Behind a robot's shoulder, a spring pack helps to lift the arm. Your part is its housing, which swings as the arm leans. The datum is the swing axis; z runs along the rod toward the arm.

- Two fixed pins, 40 mm across, reach inward to 132 mm either side of the centre. Their thicker shoulders end at 160. Each turns in a bush 48 mm outside and 30 long.
- A 50 mm rod leaves at the front through a bush, 60 by 75 long, and a wiper 7 thick. The rod's eye comes back to z = 342.
- A piston, 232 mm across, travels between z = -132 and 82.
- Three nested springs push it back. Outside diameter and wire are 228/22, 172/17 and 126/12; their front ends stand at z = 295, 295 and 288. They must not rub.
- A lid closes the back at z = -138 with eight M8 screws on a 257 circle.

The springs push with 12 to 26 kN. Chips and coolant reach it; 2,000 a year.

While the rod is pinned to the arm, the springs push on the front wall and the pins hold the can back, so the lid carries no load. With the rod unpinned, the piston comes back 6 mm and lies on the lid with almost 12 kN, for the eye is then still 8 mm from the nose. Eight M8 screws hold that easily, at 1.5 kN each, but they must not be undone until a jack holds the rod out by its eye, for the lid keeps a press off the piston. With the lid off, the jack must not let go until a press holds the piston. Each pin takes 13 kN; over 28 mm of bush that is 13,000 / (40 × 28) = 12 MPa, fair for a slow swing.

I cast the can in ductile iron, lying round one core, and machine the mouth and the trunnions. It is 276 mm across and ends at z = 328, 14 mm short of the eye. The 238 mm bore clears the piston by 3 mm a side. The 19 mm wall is there for the lid's threads; the pull alone would make under 2 MPa.

The front wall keeps the springs apart. The bore narrows to 232 mm round the outer one, and steps of 7 mm centre the other two from inside. A cast tube, 96 mm across, runs back inside the inner spring, the slenderest, so that it cannot bow. The rod's bush sits in the hub at its root. Two 9 mm holes through the underside, on the +x side at z = -125 and 270, let air in and out and drain the coolant. Four holes in the front wall, between the springs' seats, would breathe too but not drain: their lowest edge would be 69 mm below the axis and the bore is at 119, so 50 mm could stand round the springs and rust them. There is a hole near each end because the can tips by up to 19° either way. At full tilt some 4 mm can still stand in the lower corner, until the arm comes back and it runs out.

The part in FreeCAD (millimetres):

```python
"""Balancer can."""

import math

import FreeCAD as App
import Part
from FreeCAD import Vector


def facing(way, x=0, y=0, z=0):
    """A place whose own z axis points that way."""
    return App.Placement(Vector(x, y, z), App.Rotation(Vector(0, 0, 1), Vector(*way)))


def polar(r, angle):
    return r * math.cos(math.radians(angle)), r * math.sin(math.radians(angle))


def ring(d, count, first=0):
    return [polar(d / 2, first + 360 * k / count) for k in range(count)]


STOCK = 3  # on machined faces of castings
LEAD = 0.5
PITCH = {8: 1.25}
TOOLING = 9  # the air holes are drilled to this size
CAN_BACK, CAN_NOSE, SPRING_SEAT = -138, 325, 295
CAN_PROFILE = [(0, CAN_BACK), (138, CAN_BACK), (138, 311, 34), (49, 316, 6), (48, CAN_NOSE + STOCK), (0, CAN_NOSE + STOCK)]
SPRING_STEP = 7
MIDDLE_SPRING, INNER_SPRING = (172, 17), (126, 12)  # outside, wire


def spring_steps(springs, z, way):
    """Seats that rise inward from z, each centring the spring outside it."""
    return [(outside / 2 - wire - play, z + way * (k + rise) * SPRING_STEP)
            for k, (outside, wire) in enumerate(springs) for play, rise in ((1, 0), (1.5, 1))]


MANDREL, MANDREL_END, CAN_HUB_END = 96, 120, 240  # the hub runs on as a tube that guides the inner spring; the bore narrows to centre the outer one
CAN_ROOM = [(0, CAN_BACK - 60), (119, CAN_BACK - 60), (119, SPRING_SEAT - 24), (116, SPRING_SEAT - 14), (116, SPRING_SEAT, 2),
    *spring_steps([MIDDLE_SPRING, INNER_SPRING], SPRING_SEAT, -1), (MANDREL / 2, MANDREL_END + 20),
    (MANDREL / 2 - 3, MANDREL_END, 3), (38, MANDREL_END), (38, CAN_HUB_END, 6), (27, CAN_HUB_END), (27, CAN_NOSE + 60), (0, CAN_NOSE + 60)]
TRUNNION, TRUNNION_BOSS = 160, 92
TRUNNIONS = [facing((0, -1, 0), y=-TRUNNION), facing((0, 1, 0), y=TRUNNION)]
PIN_BUSH = 48
BUSH_LENGTH = 30
ROD = 50
ROD_BUSH = 60
ROD_BUSH_LENGTH = 75
ROD_WIPER = (ROD, ROD_BUSH, 7)
LID_BOLTS = [facing((0, 0, -1), x, y, CAN_BACK) for x, y in ring(257, 8, 22.5)]


def outline(corners):
    """A face through corners (x, z) or (x, z, radius)."""
    points, ends = [Vector(c[0], 0, c[1]) for c in corners], []
    for k, corner in enumerate(corners):
        p, r = points[k], corner[2] if len(corner) > 2 else 0
        if not r:
            ends.append((p,))
            continue
        a = (points[k - 1] - p).normalize()
        b = (points[(k + 1) % len(points)] - p).normalize()
        half = a.getAngle(b) / 2
        middle = (a + b).normalize()
        ends.append((p + a * (r / math.tan(half)), p + middle * (r / math.sin(half) - r), p + b * (r / math.tan(half))))
    rim = []
    for end, following in zip(ends, ends[1:] + ends[:1]):
        if len(end) > 1:
            rim.append(Part.Arc(*end).toShape())
        rim.append(Part.LineSegment(end[-1], following[0]).toShape())
    return Part.Face(Part.Wire(rim))


def turned(profile, place=App.Placement()):
    """Revolves corners (radius, z) about the place's z axis."""
    shape = outline(profile).revolve(Vector(0, 0, 0), Vector(0, 0, 1), 360)
    return shape.transformed(place.toMatrix())


def bore(place, d, depth, lead):
    return turned([(0, -depth), (d / 2, -depth), (d / 2, -lead), (d / 2 + lead, 0), (0, 0)], place)


def spot_face(place, d, high):
    return turned([(0, 0), (d / 2, 0), (d / 2, high), (0, high)], place)


def drill(place, d, depth):
    """A hole to the drill's tip."""
    return turned([(0, -depth), (d / 2, 0.3 * d - depth), (d / 2, 2), (0, 2)], place)


def thread_depths(size, length, grip):
    """How deep the tap goes, and the tip of its drill."""
    thread = math.ceil(length - grip + 1.5 * PITCH[size])
    return thread, math.ceil(thread + 2 * PITCH[size] + 0.3 * size)


def tap(place, size, length, grip):
    (thread, tip), r, core = thread_depths(size, length, grip), size / 2, (size - PITCH[size]) / 2
    return turned([(0, -tip), (core, 0.6 * core - tip), (core, -thread), (r, -thread), (r, 0), (0, 0)], place)


def balancer_can_outside():
    part = turned(CAN_PROFILE)
    for place in TRUNNIONS:
        part = part.fuse(turned([(0, -40), (TRUNNION_BOSS / 2 + 3, -40), (TRUNNION_BOSS / 2, STOCK), (0, STOCK)], place))
    part = part.removeSplitter()
    # the corners where the trunnion bosses meet the can
    corners = [e for e in part.Edges if 125 < abs(e.CenterOfMass.y) < 138]
    return part.makeFillet(8, corners)


CAN_VENTS = [facing((1, 0, 0), 138, 0, z) for z in (-125, 270)]  # through the underside near each end, so that they drain the can too
NOSE_SEAT = App.Placement(Vector(0, 0, CAN_NOSE + STOCK), App.Rotation())

cutters = [turned(CAN_ROOM)]
cutters += [spot_face(place, TRUNNION_BOSS + 6, 6) for place in TRUNNIONS]
cutters.append(bore(NOSE_SEAT, ROD_BUSH, ROD_BUSH_LENGTH + ROD_WIPER[2], 1))
cutters += [bore(place, PIN_BUSH, BUSH_LENGTH, LEAD) for place in TRUNNIONS]
cutters += [tap(place, 8, 25, 10) for place in LID_BOLTS]
cutters += [drill(place, TOOLING, 24) for place in CAN_VENTS]

part = balancer_can_outside()
for cutter in cutters:
    part = part.cut(cutter)

result = part.removeSplitter()
Part.show(result)
```
